- Carries the right drive wheel of a floor robot, with its motor and gears, and lets it drop 26°.
- Datum: wheel axis; y back, z up; "out" is measured from the robot's middle plane.
- Tyre: 72 mm, 113 to 130 out, dished toward the arm. Its bearing, 16 mm across, sits at 124.6 to 129.6 out.
- Pivot: 4 mm steel pin at (−58, −6), on saddles up to 90.7 and from 148.6 out.
- Motor: 24.4 mm can inboard, axis at (−62.2, 16.7), 6.4 mm boss, two M3 holes 17 mm apart.
- Gears: 10 mm wide from 133.3 out, on 2 mm pins at (−50.6, 13.6), (−36.1, 9.7) and (−18.5, 5.0); a separate cover closes them outboard.
- Spring: hooks on at (−52, 34.5), 136.5 out, and pulls back with 12 N.
- Stops: a rib at (5.4, 23), 140.5 to 147.5 out, when up; the chassis floor at z = −10.8 when down.
- A switch plunger at (−62.7, 0.5), 99 out, is held in while the arm is up.
- Loads: 16 N at the tyre; 0.35 N m, 0.9 at peak. Hair and dust. 200,000 a year.

One ABS moulding holds every shaft, so the gear centres don't depend on assembly. It is a gear case 13 mm deep, with a 2.4 mm floor and 1.8 mm walls, open outboard for its cover.

The tyre's middle is 121.5 mm out, inboard of the case. A long knuckle therefore reaches in to 91 mm, so the arm's bearing on the pivot pin lies on both sides of the wheel load. The bore is 4.16 mm at the case's floor and widens with its draft to 4.92 mm at the knuckle's end, so the arm can lean by about 0.5° before the pin bears there too. That moves the tyre's far edge, 94 mm from the pivot, sideways by up to 94 x tan 0.5° = 0.8 mm, and the chassis leaves it 2 mm. The wheel bearing's boss, 19.6 mm across, stands inside the wheel's dish, again because the tyre lies inboard of the case.

The case's top meets the rib almost above the axle, so the standing load hardly bends the arm lengthwise. The rib lies some 20 mm outboard of the tyre's middle, and the long bearing on the pivot pin takes that tilt. The spring works 40.5 mm above the pivot and presses the tyre down with 12 x 40.5 / 58 = 8.4 N.

The knuckle carries a flag for the switch, and a heel beside it meets the chassis at 26°. The gear pins press into 1.97 mm holes. The motor's screw heads sit in shallow spot faces, clear of the gears.

The model, in CadQuery:

```python
"""Right wheel arm. The origin is on the ground under the middle of the robot's wheel axis, 36 below the brief's datum. x points to the robot's left, so this arm lies at -x."""

import math
import cadquery as cq


def lean(height, angle):
    return height * math.tan(math.radians(angle))


DRAFT = 0.6
WALL = 2.2
PILOT, BOSS = 1.7, 5  # for 2.2 thread-forming screws
PIN_FIT = 1.97
SEAT_LAND = 2.8  # the part of a bearing's seat that has no draft
FLOOR = 23
FLOOR_TOP = FLOOR + WALL
TYRE_D = 72
AXLE = (0, TYRE_D / 2)
PIVOT = (-58, 30)
PIVOT_D = 4
DROP = 26
CHAIN_ANGLE = 15
ARM_X, ARM_PLATE, ARM_RIM, KNUCKLE_X = 130.6, 2.4, 143.6, 91
ARM_SCREWS = [(4, 55.5), (-33, 60.5), (-43, 32.5)]
HOOK = (-52, 70.5)
HOOK_X = 136.5
EYE_D, EYE_W, EYE_T, EYE_REACH = 1.6, 3.9, 2.4, 3.2  # the suspension spring's hook goes through the eye of a tongue that reaches so far into the hook
WHEEL_STAGES = ((0.5, 13, 35), (0.6, 13, 37), (0.7, 13, 39), (0.8, 13, 35))
MOTOR_370 = (24.4, 30.8, 6.4, 2, 8, 3, 17)
SPOT_FACE = 0.4  # under the heads of the M3 motor screws


def centres(stages):
    """How far each shaft of a gear train lies from its output, the motor's first."""
    steps = [m * (a + b) / 2 for m, a, b in stages]
    return [sum(steps[k:]) for k in range(len(steps) + 1)]


WHEEL_SHAFTS = [(AXLE[0] - c * math.cos(math.radians(CHAIN_ANGLE)), AXLE[1] + c * math.sin(math.radians(CHAIN_ANGLE))) for c in centres(WHEEL_STAGES)]


def level(x):
    """A workplane across the wheel axis, with local coordinates (y, z)."""
    return cq.Workplane("YZ", origin=(x, 0, 0))


def hull(plane, *circles, grow=0):
    """The outline of a band round circles (u, v, radius), which are listed anticlockwise."""
    rounds = [(cq.Vector(u, v), r + grow) for u, v, r in circles]
    pairs = list(zip(rounds, rounds[1:] + rounds[:1]))
    normals = [math.atan2((b - a).y, (b - a).x) - math.acos((r - s) / (b - a).Length) for (a, r), (b, s) in pairs]
    for k, (a, r) in enumerate(rounds):
        sweep = (normals[k] - normals[k - 1]) % math.tau
        angles = [normals[k - 1] + sweep * f for f in (0, 0.5, 1)]
        start, middle, end = [(a.x + r * math.cos(t), a.y + r * math.sin(t)) for t in angles]
        plane = plane.lineTo(*start) if k else plane.moveTo(*start)
        plane = plane.threePointArc(middle, end)
    return plane.close()


def spun(spot, *profile):
    """The profile (radius, x) revolved about the line along x through spot."""
    return (
        cq.Workplane("XY", origin=(0, *spot))
        .polyline([(x, r) for r, x in profile])
        .close()
        .revolve(360, (0, 0, 0), (1, 0, 0))
    )


def pilot(spot, mouth, end):
    """The drafted hole for a thread-forming screw, with its lead-in."""
    r = PILOT / 2 + 0.05
    return spun(spot, (0, mouth), (r + 0.25, mouth), (r, mouth - 0.3), (r - lean(mouth - end, DRAFT), end), (0, end))


WHEEL_BEARING_X = (124.6, 129.6)


def arm_outline(x, grow=0):
    return hull(level(x), (*AXLE, 17.3), (*ARM_SCREWS[0], 3.6), (*ARM_SCREWS[1], 3.6), (*WHEEL_SHAFTS[0], 14), (*PIVOT, 4.6), grow=grow)


def motor_screws(centre, motor, angle):
    """A motor's two screws, square to the line of its gears."""
    u, v = motor[6] / 2 * math.cos(math.radians(angle)), motor[6] / 2 * math.sin(math.radians(angle))
    return [(centre[0] + s * u, centre[1] + s * v) for s in (1, -1)]


def spring_tab():
    (y, z), half = HOOK, EYE_W / 2
    return (
        level(HOOK_X - EYE_T / 2)
        .polyline([(y - 0.5, 65.2), (y - 0.5, z - half), (y + EYE_REACH, z - half), (y + EYE_REACH, z + half), (y - 7, z + half), (y - 7, 65.2)])
        .close()
        .extrude(EYE_T)
        .edges("|X and >Y")
        .fillet(1.8)
        .edges("|X and <Y and >Z")
        .fillet(3)
    )


def make_left_wheel_arm():
    floor = ARM_X + ARM_PLATE
    y, z = PIVOT
    heel_angle = math.radians(DROP) - math.asin((z - FLOOR_TOP) / 9)
    heel_y, heel_z = y + 9 * math.cos(heel_angle), z + 9 * math.sin(heel_angle)

    arm = arm_outline(ARM_X).extrude(ARM_RIM - ARM_X, taper=DRAFT)
    arm = arm.cut(arm_outline(ARM_RIM, -1.8).extrude(floor - ARM_RIM, taper=DRAFT))
    boss_root = BOSS + 2 * lean(ARM_RIM - floor, DRAFT)
    arm = arm.union(level(floor).pushPoints(ARM_SCREWS).circle(boss_root / 2).extrude(ARM_RIM - floor, taper=DRAFT))
    for spot in ARM_SCREWS:
        arm = arm.cut(pilot(spot, ARM_RIM, ARM_RIM - 9))
    arm = arm.union(level(floor).center(*PIVOT).circle(4).extrude(ARM_RIM - floor, taper=DRAFT))

    # knuckle with the flag for the wheel switch, the heel that ends the drop, and the eye for the spring's hook
    knuckle = level(ARM_X).center(*PIVOT).circle(4.5).extrude(KNUCKLE_X - ARM_X, taper=0.55)
    flag = (
        level(ARM_X)
        .polyline([(y - 5, z + 1), (y - 1, z + 1), (y - 2.6, z + 8.5), (y - 5, z + 8.5)])
        .close()
        .extrude(KNUCKLE_X - ARM_X, taper=0.55)
    )
    heel = (
        level(ARM_X)
        .polyline([(y + 2, z - 1.5), (heel_y, heel_z), (heel_y, heel_z + 2.6), (y + 2, z + 2.5)])
        .close()
        .extrude(-14, taper=DRAFT)
    )
    arm = arm.union(knuckle).union(flag).union(heel).union(spring_tab())
    arm = arm.cut(level(HOOK_X - EYE_T / 2).center(HOOK[0] - 0.1, HOOK[1]).circle(EYE_D / 2).extrude(EYE_T))

    seat, shoulder = WHEEL_BEARING_X
    arm = arm.union(level(ARM_X).center(*AXLE).circle(9.8).extrude(seat - ARM_X, taper=DRAFT))
    arm = arm.cut(spun(AXLE, (0, seat), (8.35, seat), (8.1, seat + 0.4), (8.04, shoulder - SEAT_LAND), (8.04, shoulder), (6.5, shoulder), (6.5, floor), (0, floor)))
    r = PIVOT_D / 2 + 0.08
    arm = arm.cut(spun(PIVOT, (0, KNUCKLE_X), (r + 0.38, KNUCKLE_X), (r, ARM_X), (r, floor), (r + 0.12, ARM_RIM), (0, ARM_RIM)))

    screws = motor_screws(WHEEL_SHAFTS[0], MOTOR_370, 90 - CHAIN_ANGLE)
    for spots, d in ((WHEEL_SHAFTS[:1], MOTOR_370[2] + 0.1), (WHEEL_SHAFTS[1:4], PIN_FIT), (screws, 3.2)):
        arm = arm.cut(level(ARM_X).pushPoints(spots).circle(d / 2).extrude(ARM_PLATE))
    return arm.cut(level(floor).pushPoints(screws).circle(3).extrude(-SPOT_FACE))


result = make_left_wheel_arm().mirror("YZ")
```
